Motor drives and a radio mast need a weatherproof box on a vehicle's left flank, between two swinging tracks that limit it to 300 mm of length. From the vehicle's centre plane, pivot height and the box's mid-length, the hull wall is at x = 280, leaning in by 12° above z = 165, and the roof is at z = 315; the box may reach x = 545 and go down to z = −118. Drives covering 191 × 218 mm enter from below at x = 404 on a lid with eight M6 screws, spaced 110 × 124 mm round its centre. A 90 mm cap spigot enters the outer face at z = −8, with three M5 screws on a 116 mm circle, one at the top. The mast's four M6 screws lie at 45° on a 78 mm circle at (298, −92) on the roof, with a 12 mm cable gland at (298, 30). An antenna with a 12 mm stud and two M6 screws at ±17 mm goes on the outer flank near the top. Make 30 a year.

Most of the box can be one strip: floor, outer wall, sloping shoulder and roof. I laser cut it from 4 mm 5052 and bend it three times, by 90°, 10° and 80°, at a 6 mm inner radius. The long outer corners then need no weld. Separate plates close the ends, and the hull wall forms the back.

The strip is 284 mm long and reaches x = 537, inside the room between the tracks. The floor opening is 198 × 224 mm, so the drives pass with about 3 mm at each end. Around it are eight 9 mm holes for M6 rivet nuts, since 4 mm of sheet is thin for a thread that is opened for service.

All holes are cut in the flat, clear of the bends. The antenna's holes lie on the 10° shoulder, 112 mm above its lower bend. The mast's screws pass through plain 6.6 mm holes; 4 mm of sheet alone would flex under a mast, so they need a thick tapped pad beneath.

CAD program (CadQuery, mm):

```python
"""Left side box."""

import math
import cadquery as cq

WHEELBASE = 780
MID = WHEELBASE / 2
HALF_WIDTH = 280
KNEE = 165
ROOF = 315
LEAN = 12
BOX_T, BOX_R = 4, 6
BOX_X, BOX_HALF, BOX_FLOOR, BOX_SHOULDER, BOX_LEAN = 537, 142, -115, 152, 10
SIDE_CAP_Z = -8
SIDE_CAP_CIRCLE = 116
ANTENNA_RISE = 112
ANTENNA_SCREWS = [(17, 0), (-17, 0)]
RACK_X = 404
RACK_OPENING = (198, 224)
RACK_SCREWS = [(RACK_X + x, y) for x in (-110, 0, 110) for y in (-124, 0, 124) if x or y]
MAST_AT = (298, 298)
MAST_CIRCLE = 78
MAST_GLAND = (298, 420)
CLEARANCE = {3: 3.4, 4: 4.5, 5: 5.5, 6: 6.6, 8: 9, 10: 11}
RIVET_NUT = {6: (9, 13, 22), 8: (11, 15, 26), 10: (13, 19, 28)}  # hole, head, length


def sin(degrees):
    return math.sin(math.radians(degrees))


def cos(degrees):
    return math.cos(math.radians(degrees))


def tan(degrees):
    return math.tan(math.radians(degrees))


def polar(r, angle, centre=(0, 0)):
    return (centre[0] + r * cos(angle), centre[1] + r * sin(angle))


def bolt_circle(d, count, first=0):
    return [polar(d / 2, first + k * 360 / count) for k in range(count)]


def outline(*corners):
    """A sketch through corners (x, y), or (x, y, radius) where they are rounded."""
    points = [c[:2] for c in corners]
    sketch = cq.Sketch().polygon(points + points[:1])
    for x, y, *radius in corners:
        if radius:
            sketch = sketch.reset().vertices(cq.selectors.NearestToPointSelector((x, y, 0))).fillet(radius[0])
    return sketch.reset()


def bent(corners, thickness, radius):
    """The section of a bent sheet; the metal lies to the left of the line through the corners."""
    points = [cq.Vector(*c) for c in corners]
    ways = [(b - a).normalized() for a, b in zip(points, points[1:])]
    near, far = [], []
    for k, point in enumerate(points):
        before, after = ways[max(k - 1, 0)], ways[min(k, len(ways) - 1)]
        across = cq.Vector(0, 0, 1).cross(before + after) * (thickness / (1 + before.dot(after)))
        turn = before.cross(after).z
        radii = [(), ()] if abs(turn) < 1e-9 else [(radius + thickness,), (radius,)][:: 1 if turn > 0 else -1]
        near.append((point.x, point.y, *radii[0]))
        far.append((point.x + across.x, point.y + across.y, *radii[1]))
    return outline(*near, *reversed(far))


def lean_x(z):
    return HALF_WIDTH - (z - KNEE) * tan(LEAN)


SHOULDER = cq.Plane(origin=(BOX_X, 0, BOX_SHOULDER), xDir=(0, 1, 0), normal=(cos(BOX_LEAN), 0, sin(BOX_LEAN)))
SHOULDER_X = BOX_X - (ROOF - BOX_SHOULDER) * tan(BOX_LEAN)

corners = [(HALF_WIDTH, BOX_FLOOR), (BOX_X, BOX_FLOOR), (BOX_X, BOX_SHOULDER), (SHOULDER_X, ROOF), (lean_x(ROOF - BOX_T), ROOF)]
box = cq.Workplane("XZ").placeSketch(bent(corners, BOX_T, BOX_R)).extrude(BOX_HALF, both=True)

side_cap = (
    cq.Workplane("YZ", origin=(BOX_X, 0, SIDE_CAP_Z))
    .circle(45.2)
    .pushPoints(bolt_circle(SIDE_CAP_CIRCLE, 3, 90))
    .circle(CLEARANCE[5] / 2)
    .extrude(-BOX_T)
)

antenna = (
    cq.Workplane(SHOULDER)
    .pushPoints([(0, ANTENNA_RISE)])
    .circle(6.5)
    .pushPoints([(x, ANTENNA_RISE + y) for x, y in ANTENNA_SCREWS])
    .circle(RIVET_NUT[6][0] / 2)
    .extrude(-BOX_T)
)

rack_opening = (
    cq.Workplane("XY", origin=(RACK_X, 0, BOX_FLOOR))
    .rect(*RACK_OPENING)
    .extrude(BOX_T)
    .edges("|Z")
    .fillet(8)
)
rack_screws = (
    cq.Workplane("XY", origin=(0, 0, BOX_FLOOR))
    .pushPoints(RACK_SCREWS)
    .circle(RIVET_NUT[6][0] / 2)
    .extrude(BOX_T)
)

mast = (
    cq.Workplane("XY", origin=(0, 0, ROOF))
    .pushPoints([(MAST_GLAND[0], MAST_GLAND[1] - MID)])
    .circle(6)
    .pushPoints([(MAST_AT[0] + x, MAST_AT[1] - MID + y) for x, y in bolt_circle(MAST_CIRCLE, 4, 45)])
    .circle(CLEARANCE[6] / 2)
    .extrude(-BOX_T)
)

result = box.cut(side_cap).cut(antenna).cut(rack_opening).cut(rack_screws).cut(mast)
```
